Design the magnetic core of a three-phase linear motor that drives a rail vehicle. It runs over magnets of 19.5 mm pitch, three teeth to four magnets, at 51 Hz.

Datum: the motor plate's underside, at the middle of the frame's opening, which lies 14 mm from the plate's own mid-length; depth counts toward the magnets.
- Motor plate: the core bears on it and gives its heat to it.
- Frame: 13 deep, with an opening 163 × 67 round the core.
- Three cross pins: 7 diameter, at x 0 and ±67, depth 6.5. They run across the track and are bonded in.
- Six coils: slipped on ready wound, 18 high. Liner and winding take 8.8 on each side of a tooth.
- Resin: poured round everything, its face at depth 37. The magnets start at depth 40.

The magnets pull with an estimated 250 N, and peak thrust is 180 N. We need 800 cores a year.

Three teeth over four magnets set the tooth pitch: 4 × 19.5 / 3 = 26 mm. Two coil sides fill 17.6 mm of that. An 8 mm tooth leaves an 18 mm slot, so neighbouring coils have 0.4 mm between them. The teeth are straight, without heads, because the coils are slipped on ready wound.

The field alternates at 51 Hz, so the core is built from 0.5 mm electrical steel to limit eddy currents. It takes 132 sheets for 66 mm. At 800 cores a year that is over 100,000 identical sheets, which justifies a stamping tool; interlocks hold the stack together. The frame's 67 mm opening accepts a stack that is two sheets over.

The yoke is 16 mm high. At a pin's 7.1 mm hole 8.9 mm of iron remains, still more than a tooth's width, so the holes don't choke the flux.

Teeth 20 mm long give the 18 mm coils 1 mm at each end. Their tips lie 1 mm under the resin's face and 4 mm from the magnets.

The part in FreeCAD (millimetres):

```python
"""Armature stack. Laminations of the linear motor; origin in the middle of the yoke's underside"""

import FreeCAD as App
import Part
from FreeCAD import Vector

FRAME_Z = 25
FRAME_T = 13
MOTOR_PLATE_Z = FRAME_Z + FRAME_T
TEETH, TOOTH_PITCH, TOOTH_W, TOOTH_H = 6, 26, 8, 20
STACK_W = 66
YOKE_Z = 22
STACK_L = TEETH * TOOTH_PITCH
TIE_X = (-67, 0, 67)
TIE_Z = 31.5
TIE_D = 7

yoke = Part.makeBox(STACK_L, STACK_W, MOTOR_PLATE_Z - YOKE_Z,
                    Vector(-STACK_L / 2, -STACK_W / 2, 0))

teeth = []
for i in range(TEETH):
    x = (i - (TEETH - 1) / 2) * TOOTH_PITCH
    teeth.append(Part.makeBox(TOOTH_W, STACK_W, TOOTH_H,
                              Vector(x - TOOTH_W / 2, -STACK_W / 2, -TOOTH_H)))

part = yoke.multiFuse(teeth).removeSplitter()

for x in TIE_X:
    part = part.cut(Part.makeCylinder(TIE_D / 2 + 0.05, STACK_W,
                                      Vector(x, -STACK_W / 2, TIE_Z - YOKE_Z),
                                      Vector(0, 1, 0)))

result = part
Part.show(result)
```
